- Links a robot's upper-arm turn joint to its elbow.
- Datum: the turn joint's face, z = 0, arm downward, x along the elbow axis, y to the back.
- Turn joint: a hub with a 22 mm recess, a bearing's inner ring (bore 40) that needs a shoulder at z = 2.5, and four M4 x 16 bolts at x ±8.5, y ±13.
- Elbow axis: z = -85. The lower link is 69 mm wide there, pivots on two flanged bearings, 5 x 16 x 5 mm, and swings from 25 degrees back to 110 forward.
- A servo block, x -22 to 16, out of which the servo's case stands to x -28 and 20, up to z -36, has its back at y = 26 and takes four 3.5 mm screws from behind, at x -14 and 8, z -29 and -45.
- A cable grommet, 10.3 x 10 mm, leaves backward at x 23, z -30.
- Loads: 16.2 N m from the servo; 7.6 N m across the pivots.
- 100 a year, indoors.

The piece is a 90 mm cylinder, opened for the servo block and the swinging lower link. PA12 powder forms that hollow with its cheeks in one piece. Painting would spoil the bearing seats, so they are masked, after one jig has reamed both in line.

The cheeks start at x ±35, 0.5 mm from the lower link, and are 8 mm thick. Round bosses lengthen them to 9.6 mm at the pivots. The bearings' centres are then 75 mm apart, and 7.6 N m puts only 100 N on each. Their flanges sit in recesses on the inner faces.

On top, a 43 mm shoulder clamps the inner ring, and a 21.7 mm spigot centres the hub. The deck is 5 mm thick, and 7.5 mm with the shoulder, where the bolts' spring washers bear.

The back wall stays closed behind the upper part of the servo block, with 4 mm under its screw heads. At stall a screw pulls about 320 N. Beside them a 10.5 mm bore holds the grommet.

The part in CadQuery (millimetres):

```python
"""Elbow fork."""

import math
import cadquery as cq

PRESS = 0.09
PRINT_PLAY = 0.3  # where a face that is left as printed meets another
SEAT_GAP = 0.3  # no bearing lies between two hard seats: a bonded outer ring stands this far off its housing, and a shaft ends this far inside its clamped inner ring
TO_ELBOW = 85
FORK_D = 90
FORK_X = (35, 43)
FORK_BOSS = 9.6
CHEEK_R = 19
WINDOW_X = 29
CARRIER_BACK = 26
FORK_LIP = (5, 12, 20)
FORK_PORT = (23, -30)  # x, z of the harness's way through the back
HARNESS_D = 7.5
GROMMET_PLAY = 0.2
ELBOW_GROMMET = (10.3, HARNESS_D)
PIVOT_BEARING = (5, 16, 5)
PIVOT_FLANGE = (18, 1)
TURN_LIP = 2.5
TURN_FLANGE_D = 43
TURN_RECESS = (22, 6)
TURN_BOLTS = (8.5, 13)  # x and y of the four bolts, to each side of the axis
TURN_BOLT_SEAT = -5
CLEARANCE = {2.2: 2.6, 2.5: 2.9, 2.9: 3.4, 3: 3.4, 3.5: 4, 4: 4.5, 5: 5.5, 6: 6.6}
CARRIER_SCREW_D = 3.5
CARRIER_SCREW_SEAT = CARRIER_BACK + 4
CARRIER_SCREW_SPOTS = [(x, z) for x in (-14, 8) for z in (40, 56)]
FAR = 2000


def lever(r, corners):
    """A round end about the origin, joined by its tangents to the first and the last corner, which run anticlockwise."""
    def touch(p, way):
        a = math.atan2(p[1], p[0]) + way * math.acos(r / math.hypot(*p))
        return r * math.cos(a), r * math.sin(a)

    first, last = touch(corners[0], -1), touch(corners[-1], 1)
    return (
        cq.Workplane("YZ", origin=(0, 0, -TO_ELBOW))
        .moveTo(*first)
        .polyline([*corners, last], includeCurrent=True)
        .threePointArc((0, -r), first)
        .close()
    )


def block(xs, ys, zs):
    return (
        cq.Workplane("XY")
        .box(xs[1] - xs[0], ys[1] - ys[0], zs[1] - zs[0], centered=False)
        .translate((xs[0], ys[0], zs[0]))
    )


def pivot_seat():
    """A bore that is reamed right through the cheek, and the recess that stops the bearing's flange."""
    recess_r = PIVOT_FLANGE[0] / 2 + PRINT_PLAY
    bore_r, depth, lead = (PIVOT_BEARING[1] - PRESS) / 2, PIVOT_FLANGE[1], 0.3
    return (
        cq.Workplane("XY", origin=(FORK_X[0], 0, -TO_ELBOW))
        .polyline([
            (0, 0), (0, recess_r), (depth, recess_r), (depth, bore_r + lead),
            (depth + lead, bore_r), (depth + 14, bore_r), (depth + 14, 0),
        ])
        .close()
        .revolve(360, (0, 0), (1, 0))
    )


def turn_spigot():
    """What the turning link of a turn joint has: a shoulder for the inner ring, a pilot for the hub, and four bolt holes."""
    r, end = (TURN_RECESS[0] - PRINT_PLAY * 2) / 2, TURN_LIP + SEAT_GAP + 2
    return (
        cq.Workplane("XY")
        .circle(TURN_FLANGE_D / 2)
        .extrude(TURN_LIP)
        .union(cq.Workplane("XY").circle(r).extrude(end).faces(">Z").chamfer(0.5))
    )


# The pilot's play is taken once, on its diameter.
def turn_pilot():
    r, end = (TURN_RECESS[0] - PRINT_PLAY) / 2, TURN_LIP + SEAT_GAP + 2
    return (
        cq.Workplane("XZ")
        .polyline([
            (0, 0), (TURN_FLANGE_D / 2, 0), (TURN_FLANGE_D / 2, TURN_LIP),
            (r, TURN_LIP), (r, end - 0.5), (r - 0.5, end), (0, end),
        ])
        .close()
        .revolve(360, (0, 0), (0, 1))
    )


turn_spigot = turn_pilot

r = FORK_D / 2
part = cq.Workplane("XY").circle(r).extrude(-TO_ELBOW - CHEEK_R).faces(">Z").chamfer(0.6)
part = part.intersect(
    lever(CHEEK_R, [
        (34, 36), (37, TO_ELBOW - 15), (r + 1, TO_ELBOW - 12), (r + 1, TO_ELBOW + 1),
        (-r - 1, TO_ELBOW + 1), (-r - 1, TO_ELBOW - 20), (-33, 38),
    ]).extrude(FORK_X[1], both=True)
)
part = (
    part
    .cut(block((-WINDOW_X, WINDOW_X), (-FAR, CARRIER_BACK), (-TO_ELBOW - 50, -18)).edges("|Y").fillet(4))
    .cut(block((-FORK_X[0], FORK_X[0]), (-FAR, FAR), (-TO_ELBOW - 50, -TO_ELBOW + 33)))
    .cut(block((-FORK_X[0], FORK_X[0]), (-FAR, 0), (-TO_ELBOW, -TO_ELBOW + 43)))
)

boss = (
    cq.Workplane("YZ", origin=(FORK_X[0] + 3, 0, -TO_ELBOW))
    .circle(11)
    .extrude(FORK_BOSS - 3)
    .faces(">X")
    .chamfer(1)
)
bore = pivot_seat()
part = part.union(boss).union(boss.mirror("YZ")).cut(bore).cut(bore.mirror("YZ"))

carrier_screws = cq.Workplane("XZ", origin=(0, CARRIER_SCREW_SEAT, -TO_ELBOW)).pushPoints(CARRIER_SCREW_SPOTS)
part = (
    part
    .cut(carrier_screws.circle(CLEARANCE[CARRIER_SCREW_D] / 2).extrude(4))
    .cut(
        cq.Workplane("XZ", origin=(0, CARRIER_SCREW_SEAT, -TO_ELBOW))
        .pushPoints(CARRIER_SCREW_SPOTS)
        .circle(round(1.9 * CARRIER_SCREW_D + 0.9) / 2)
        .extrude(-20)
    )
)

proud, high, half = FORK_LIP
lip = cq.Workplane(
    obj=cq.Solid.makeCone(r + proud, r + proud - 2, high, cq.Vector(0, 0, -high), cq.Vector(0, 0, 1))
).intersect(block((-half, half), (r - 10, r + 10), (-high, 0)))
part = (
    part
    .union(lip)
    .cut(block((-WINDOW_X, WINDOW_X), (-31, CARRIER_BACK), (-20, TURN_BOLT_SEAT)).edges("|Z").fillet(6))
    .cut(
        cq.Workplane("XZ", origin=(0, CARRIER_BACK - 1, 0))
        .center(*FORK_PORT)
        .circle((ELBOW_GROMMET[0] + GROMMET_PLAY) / 2)
        .extrude(-(60 - CARRIER_BACK + 1))
    )
    .union(turn_spigot())
    .cut(
        cq.Workplane("XY", origin=(0, 0, TURN_BOLT_SEAT))
        .rarray(2 * TURN_BOLTS[0], 2 * TURN_BOLTS[1], 2, 2)
        .circle(CLEARANCE[4] / 2)
        .extrude(10)
    )
)

result = part
```
